Job: guide a steel clamping nut in a centrifuge rotor, and be the face against which the nut pushes when it jacks the rotor off its shaft.

The bush sits in a steel collar with a 16 mm bore, 10.5 mm long, whose lower end is flat from 16.6 to 18.6 mm across. Zero is the collar's lower end. The nut's 14 mm shank turns in the bush and slides 2 mm. Its 18 mm foot lies 3.5 mm below zero when clamped, and 2 mm of that must stay free. On release the foot pushes up with about 0.8 kN.

Bush and collar go into the hub together, through an M20 × 1 thread with an 18.9 mm core. The bush must not fall out or turn loose over years of use at -20 to 40 °C, with grease and ethanol about. The yearly need is 1,000.

Steel turning on steel could gall, so the bush is acetal, which slides well and bears ethanol. Its shape is plain and round, so at a thousand a year it is turned from rod, bore and seat in one chucking.

The bore is turned to 14.5 mm. The press in the collar closes it by about 0.3 mm, to 14.2 mm, which gives the nut 0.1 mm a side. The seat is 16.3 mm, a 0.3 mm press in the collar. The foot is 18.6 mm across, so it passes the thread's core, and 1.5 mm thick, which leaves the nut its 2 mm. It lies under the collar, so the nut's push goes into steel: 0.8 kN on the 55 mm² where foot and collar meet is 14.5 MPa.

At the top a barb, turned 0.3 mm a side over the collar's bore, snaps out 0.1 mm above its end. The squeezed seat draws it in, but about 0.15 mm a side still hooks over the steel. A tapered nose leads it through. The barb keeps the bush from falling out should the press relax, but it is round, so only the press stops the bush from turning. That sets the size of the press: over years acetal keeps about 40% of it, and from 20 down to -20 °C the bush shrinks 0.06 mm more than the collar. Of a 0.1 mm press only 0.04 mm would last, and the bush could turn loose in the cold. Of the 0.3 mm about 0.12 mm lasts, 0.06 mm of it in the cold.

The part in build123d (millimetres):

```python
"""Guide bush. Origin: middle of the foot's upper face."""

from build123d import *

COLLAR_H = 2.5
COLLAR_L = 8
BUSH_D, BUSH_PROUD, BUSH_BORE, BUSH_PRESS = 16, 2.5, 14.5, 0.3  # the press outlasts creep and cold, and closes the bore to 14.2
BARB, BARB_PLAY = 0.3, 0.1  # the bush's end snaps over the collar
BUSH_FOOT_D, BUSH_FOOT_H = 18.6, 1.5  # takes the nut's thrust on release
BUSH_L = COLLAR_L + COLLAR_H + BUSH_PROUD


def section(*corners):
    """A half section in the XZ plane through corners (r, z) or (r, z, fillet)."""
    with BuildSketch(Plane.XZ) as sketch:
        Polygon(*[corner[:2] for corner in corners], align=None)
        for r, z, *radius in corners:
            if radius:
                fillet(sketch.vertices().sort_by_distance((r, z, 0))[0], *radius)
    return sketch.sketch


seat, hook = (BUSH_D + BUSH_PRESS) / 2, BUSH_L - BUSH_PROUD + BARB_PLAY
with BuildPart() as bush:
    revolve(section((BUSH_BORE / 2, -BUSH_FOOT_H), (BUSH_FOOT_D / 2, -BUSH_FOOT_H), (BUSH_FOOT_D / 2, 0), (seat, 0),
                    (seat, hook), (BUSH_D / 2 + BARB, hook), (BUSH_D / 2 - BUSH_PRESS, BUSH_L), (BUSH_BORE / 2, BUSH_L)))

result = bush.part
```
